Compressed air enters a machine through its left wall and has to turn rearward just above the deck. The datum is the deck's surface below the point where the two flow axes cross, 30 mm up; x runs right, y rearward. From the left comes a socket with a G3/4 stud 14 mm long, sealed by a copper ring 27 x 32 mm that seats at x = -23.5 and must be held central. At the rear a connector with the same stud seats at y = 37.5. Two M8 nuts lie under the deck at x = 0, y = -32 and -54. Filter bowls are lowered above, so stay under 85 mm. The block takes the tightening torque of both threads and 1.0 MPa; the lines have an 18 mm bore. 150 a year.

Two threads at right angles, a seat and a firm foot: at 150 a year that is a block milled from square bar. 6061-T6 machines fast and stands dry air.

It measures 50 x 100 x 50 mm. The extra length goes forward, where both 9 mm bolt holes pass clear of the air: the rear bore ends at y = -13.5, and the nearer hole starts at -27.5, so 14 mm of metal remain.

Both ports are tapped G3/4 to 17 mm depth, for 14 mm studs. Behind the threads the 24.5 mm drillings, 21 mm deep from the side and 51 mm from the rear, cross each other. They are wider than the 18 mm lines, so the corner throttles little.

A spot face 32.2 mm wide and 1.5 mm deep centres the copper ring. Above it 3.9 mm of metal are left, and the top at 50 mm stays well under the bowls.

CAD program (CadQuery, mm):

```python
"""Inlet block. Turns the air from the left wall's socket rearward, low under the filter bowls; both ends are ISO 228 G3/4."""

import cadquery as cq

PORT_Z = 180
SEAL_SEAT_D = 32.2
SEAL_SEAT_DEEP = 1.5
G34 = (26.441, 1.814)
DECK_Z = 150
BLOCK_X = 50
BLOCK_Y = 75
BLOCK_HOLE = 9
BLOCK_BORE = 24.5
BLOCK_TAP = 17
BLOCK_DRILL = 21
BLOCK_EDGE = 0.5
INLET_BLOCK_Y, INLET_BLOCK_H, INLET_BLOCK_BOLTS, INLET_BLOCK_DRILL = 100, 50, (-32, -54), 51

port, rear = PORT_Z - DECK_Z, BLOCK_Y / 2
rear_port = cq.Workplane("XZ", origin=(0, rear, port))
side_port = cq.Workplane("YZ", origin=(-BLOCK_X / 2, 0, port))

result = (
    cq.Workplane("XY", origin=(0, rear - INLET_BLOCK_Y / 2, 0))
    .box(BLOCK_X, INLET_BLOCK_Y, INLET_BLOCK_H, centered=(True, True, False))
    .faces(">Z")
    .edges()
    .chamfer(BLOCK_EDGE)
    .cut(rear_port.circle(G34[0] / 2).extrude(BLOCK_TAP))
    .cut(rear_port.circle(BLOCK_BORE / 2).extrude(INLET_BLOCK_DRILL))
    .cut(side_port.circle(G34[0] / 2).extrude(BLOCK_TAP))
    .cut(side_port.circle(BLOCK_BORE / 2).extrude(BLOCK_DRILL))
    .cut(side_port.circle(SEAL_SEAT_D / 2).extrude(SEAL_SEAT_DEEP))
    .cut(
        cq.Workplane("XY")
        .pushPoints([(0, y) for y in INLET_BLOCK_BOLTS])
        .circle(BLOCK_HOLE / 2)
        .extrude(INLET_BLOCK_H)
    )
)
```
